- Keeps a 1 kg camera from turning or creeping on a drone's platform while one screw clamps it down.
- Datum: the middle of the platform's rear edge.
- Platform: anodised aluminium, 43 mm wide, its corners rounded to 1 mm. A recess for the camera screw runs along its middle, 4.8 mm to each side.
- Another pad begins 49.7 mm ahead of the rear edge.
- Flush screw heads lie in the surface to be covered.
- Brackets beside the platform stand 0.7 mm above its top face. A camera wider than the platform must lie flat without touching them.
- Outdoor use, sun and vibration.
- 200 a year, one on each side of the recess.

The brackets fix the least thickness. A 1 mm sheet lifts the camera 0.3 mm above them, and anything thicker would only make the clamp springy. EPDM stands up to sun and weather.

The pad is 16.4 x 49.1 mm. It fills the strip between recess and platform edge with 0.1 to 0.2 mm to spare on each side, and leaves 0.4 mm to the next pad, so no straight edge hangs over to be peeled. Nor does a corner: a square one would stand 0.13 mm past the platform's rounded one at the outer rear, so the pad's are rounded to 1 mm too, and that one lies 0.28 mm inside. All four are rounded, so that the pad fits either side.

Crossed grooves at 45 degrees, 0.5 mm wide and 0.3 mm deep, break the surface into small lands that grip in every direction. They leave 0.7 mm of rubber beneath. A laser engraves them and cuts the outline in one set-up, with no die to pay for.

It is glued down over the platform's screws, so taking the platform apart costs a pad.

The part in CadQuery (millimetres):

```python
"""Rear grip pad, grooves up, drawn about the middle of its glued face.

That point lies 24.75 mm ahead of the platform's rear edge and 13.1 mm to one side of its middle.
PLATFORM_ENDS and PAD_SEAM_Y are measured rearward from the drone's centre.
"""

from math import sqrt
import cadquery as cq

SIDES = (-1, 1)
PLATFORM_ENDS = (-85, 31.5)
PAD_T, PAD_X, PAD_SEAM_Y, PAD_GAP, KNURL_PITCH, KNURL_W, KNURL_DEPTH = 1, (4.9, 21.3), -18, 0.4, 2.4, 0.5, 0.3
PAD_CORNER_R = 1  # as the platform's, so that no corner hangs over
PAD_W = PAD_X[1] - PAD_X[0]
REAR_PAD_L = PLATFORM_ENDS[1] - PAD_SEAM_Y - PAD_GAP


def knurl_lines(length, side):
    """The grooves of a pad that run one way, each from edge to edge."""
    count = int((PAD_W / 2 + length / 2 - 1) / KNURL_PITCH)
    return (
        cq.Workplane("XY", origin=(0, 0, PAD_T))
        .transformed(rotate=(0, 0, side * 45))
        .rarray(1, KNURL_PITCH / sqrt(2), 1, 2 * count + 1)
        .rect(PAD_W + length, KNURL_W)
        .extrude(-KNURL_DEPTH)
    )


def grip_pad(length):
    pad = (
        cq.Workplane("XY")
        .box(PAD_W, length, PAD_T, centered=(True, True, False))
        .edges("|Z")
        .fillet(PAD_CORNER_R)
    )
    for s in SIDES:
        pad = pad.cut(knurl_lines(length, s))
    return pad


def make_rear_grip_pad():
    return grip_pad(REAR_PAD_L)


result = make_rear_grip_pad()
```
